- Keeps the inner spring of a robot's balancer from bowing sideways as it is compressed.
- Datum: the flat floor of the lower end piece, on which part and spring both stand.
- Spring: 158 mm outside, 16 mm wire, so 126 mm inside.
- A rod up to 50 mm across slides through the middle and must not touch.
- Round the rod, the flange of its bush lies on the floor, 58 mm across and 5 mm high. The part stands over it.
- At full stroke the piston's nose, 122 mm across, comes down to 344 mm above the floor.
- The floor has two holes for M16 screws on an 88 mm circle. The screws stand 40.5 mm above it.
- Only light side forces; the spring rubs here on every stroke. Everything lies in grease and is closed in for years.
- Annual need: 400.

The spring will rub, so the guide should be the softer and more slippery partner. Acetal runs well against steel in grease and does not score the wire. It is sold as thick tube, so the part is sawn to length and tapped, with little turning and no mould.

The outside is 120 mm, which leaves 3 mm all round inside the spring, close enough to stop it bowing. The bore is 60 mm, 5 mm clear of the rod on each side and 1 mm clear of the bush's flange. Extruded tube is sold with an allowance for finishing and can come larger outside and smaller in the bore. The outside is then turned down to 120 mm over the whole length, so that the spring keeps its 3 mm, and the lower end is bored out to 60 mm, 6 mm deep, so that it goes over the flange.

The length is 330 mm. That supports the spring over almost all of its shortest length and still leaves 14 mm to the piston's nose. The coils pass the upper end on every stroke with only 3 mm of play. A coil that leans can catch on a square edge and shave the plastic, so the outer edge has a chamfer of 5 mm. The full 120 mm remains over the lower 325 mm.

The wall is 30 mm thick, and the 88 mm screw circle runs almost through its middle. Two M16 threads go straight into the plastic. They are 45 mm deep, since plastic needs a long thread and the screws enter by 40.5 mm.

The model, in FreeCAD:

```python
"""Spring guide."""

import math

import FreeCAD as App
import Part
from FreeCAD import Vector

PITCH = {3: 0.5, 4: 0.7, 5: 0.8, 6: 1, 8: 1.25, 10: 1.5, 12: 1.75, 16: 2, 20: 2.5, 24: 3}
UP = Vector(0, 0, 1)


def tapped(point, out, size, thread):
    """Blind holes, drilled three pitches past the thread."""
    depth = thread + math.ceil(3 * PITCH[size])
    r = size / 2
    core = r - PITCH[size] / 2
    drilled = Part.makeCylinder(core, depth, point, -out)
    return drilled.fuse(Part.makeCylinder(r, thread, point, -out)).removeSplitter()


HEAD_PCD = 88
SPRING_GUIDE = (120, 60, 330)  # outside, bore, length
TOP_CHAMFER = 5  # leads the coils over the upper end

outside, inside, length = SPRING_GUIDE

body = Part.makeCylinder(outside / 2, length - TOP_CHAMFER)
top = Part.makeCone(outside / 2, outside / 2 - TOP_CHAMFER, TOP_CHAMFER, Vector(0, 0, length - TOP_CHAMFER))
guide = body.fuse(top).removeSplitter()
guide = guide.cut(Part.makeCylinder(inside / 2, length + 2, Vector(0, 0, -1)))

for x in (HEAD_PCD / 2, -HEAD_PCD / 2):
    guide = guide.cut(tapped(Vector(x, 0, 0), -UP, 16, 45))

result = guide.removeSplitter()
Part.show(result)
```
